A gloved operator turns this ring 55° anticlockwise, from above, to free a filter capsule; turning it back must lift the capsule 2.7 mm against its O-rings and hold it despite vibration. Down from the bracket's underside, the ring hangs at 0.7 mm on four M3 shoulder screws (radius 32.5 mm, ±11° about 0° and 180°), and holds a 55 mm head's 58.6 mm flange at 5.7 mm, two 4 mm balls on 3.8 mm springs compressed to 8.7 mm (radius 33 mm, 80° and 260°), and a 2.5 mm lever 12 mm from the 0° line. The 59 mm capsule has 5 mm high lugs reaching radius 35 mm, 16 mm wide at 0° and 20 mm at 180° (centred 2 mm clockwise), with 15° bevels and undersides at 15.2 mm; it enters one way only, pulls down with 222 N and may drip solvent; 3,000 rings a year.

Lifting and locking within 55° calls for a bayonet. The entry leaves 7.7 mm of each ramp at the lug's tip, which rises 7.7 × tan 15° = 2.1 mm; with the lug's bevel the lift is 3.4 mm, more than the 2.7 mm needed. Behind its crest a nest 0.6 mm deep holds the lug, which must climb a 20° flank to leave. The entries are 17.6 and 21.6 mm wide, so the 20 mm lug fits only its own.

The ring is 304 stainless steel, which stands solvent splashes. It is turned and knurled from hollow bar, then milled; the slots are open to the cutter.

Under each nest remains a finger 6 mm thick and 10.9 mm high. With half the load at the wide lug's far end, stress is 111 × 21 / (6 × 10.9² / 6) = 20 MPa.

A 3 mm lip carries the head's flange and clears the head by 0.2 mm. The 12 mm deep ball pockets take spring and ball, less the 0.7 mm gap. A notch outside seats the lever.

The model, in build123d:

```python
"""Lock ring, drawn locked; z counts up from its underside, which lies 26.7 below the bracket's underside."""

import math
from build123d import *

LUG_H = 5
LUG_NOSE = 8
LUGS = {0: 16, 180: 20}  # angle: width; unequal, so that the capsule enters one way only
RING_D = 72
RING_BORE = 60
RING_H = 26
RING_CHAMFER = 0.6
LIP_BORE, LIP_Z, LIP_TOP, RECESS_D = 55.4, 18, 21, 59  # the head's flange lies in a recess over the lip
RUN_X, RUN_FLOOR, RUN_H, LUG_PLAY, TRAVEL = 22.5, 11.5, 5.3, 0.8, 55
RAMP_Y, RAMP_END_Y, RAMP_ANGLE = -15, -27, 15  # with the lug's bevel it lifts the capsule 3.4; the seals take 2.7
NEST_DEPTH, NEST_ANGLE = 0.6, 20  # pressure sets the lug down behind the ramp's crest; to open, it climbs a flank of this angle
LEVER_X = 32.5
LEVER_Y = 12
DETENT_R = 33
DETENT_ANGLE = 80
POCKET_D = 4.2
POCKET_DEPTH = 12
SCREW_R = 32.5
SCREW_SPREAD = 11
SCREW_D = 3
SCREW_PITCH = 0.5
SCREW_TAPPED = 5.5
SCREW_DRILLED = 7
RAMP_DROP = (RAMP_Y - RAMP_END_Y) * math.tan(math.radians(RAMP_ANGLE))


def polar(radius, angle):
    return radius * math.cos(math.radians(angle)), radius * math.sin(math.radians(angle))


DETENTS = [polar(DETENT_R, DETENT_ANGLE + side) for side in (0, 180)]
SCREWS = [polar(SCREW_R, side + turn) for side in (0, 180) for turn in (-SCREW_SPREAD, SCREW_SPREAD)]


def half_section(*corners):
    """The section of a round piece, from (diameter, z) or (diameter, z, corner radius)."""
    with BuildSketch(Plane.XZ) as section:
        Polygon(*[(c[0] / 2, c[1]) for c in corners], align=None)
        for d, z, radius in (c for c in corners if len(c) == 3):
            fillet(section.vertices().sort_by_distance((d / 2, z, 0))[0], radius)
    return section.sketch


def nest_ends(width):
    """Along the run, the centres of the round ends of a lug's nest."""
    return LUG_NOSE - width + (LUG_H - LUG_PLAY) / 2, LUG_NOSE + LUG_PLAY - LUG_H / 2


c, roof = RING_CHAMFER, RUN_FLOOR + RUN_H
with BuildPart() as ring:
    revolve(half_section((RING_BORE + 2 * c, 0), (RING_D - 2 * c, 0), (RING_D, c), (RING_D, RING_H - c), (RING_D - 2 * c, RING_H),
                         (RECESS_D, RING_H), (RECESS_D, LIP_TOP), (LIP_BORE, LIP_TOP), (LIP_BORE, LIP_Z), (RING_BORE, LIP_Z), (RING_BORE, c)))
    for angle, width in LUGS.items():
        # Entry, open downward
        with BuildSketch(Plane.YZ.rotated((0, 0, angle - TRAVEL))):
            with Locations((LUG_NOSE + LUG_PLAY, 0)):
                Rectangle(width + 2 * LUG_PLAY, roof, align=(Align.MAX, Align.MIN))
        extrude(amount=RING_D, mode=Mode.SUBTRACT)
        # Run: a ramp on the finger, its crest, and the nest behind it
        heel, toe = nest_ends(width)
        with BuildSketch(Plane.YZ.rotated((0, 0, angle)).offset(RUN_X)):
            Polygon((RAMP_END_Y, RUN_FLOOR - RAMP_DROP), (RAMP_Y, RUN_FLOOR), (toe, RUN_FLOOR), (toe, roof), (RAMP_END_Y, roof), align=None)
            with Locations(((heel + toe) / 2, roof)):
                RectangleRounded(toe - heel + LUG_H, RUN_H + NEST_DEPTH, LUG_H / 2, align=(Align.CENTER, Align.MAX))
            with Locations((heel, RUN_FLOOR - NEST_DEPTH + LUG_H / 2)):  # the flank from the nest up to the crest
                Rectangle(LUG_H, LUG_H / 2, rotation=-NEST_ANGLE, align=Align.MAX)
        extrude(amount=RING_D / 2, mode=Mode.SUBTRACT)
    with Locations((LEVER_X, LEVER_Y, 0)):  # seat for the lever
        Box(RING_D, RING_D, RING_H, align=Align.MIN, mode=Mode.SUBTRACT)
    with Locations([(x, y, RING_H) for x, y in DETENTS]):
        Hole(POCKET_D / 2, POCKET_DEPTH)
    with Locations([(x, y, RING_H) for x, y in SCREWS]):
        CounterBoreHole((SCREW_D - SCREW_PITCH) / 2, SCREW_D / 2, SCREW_TAPPED, SCREW_DRILLED)

result = ring.part
```
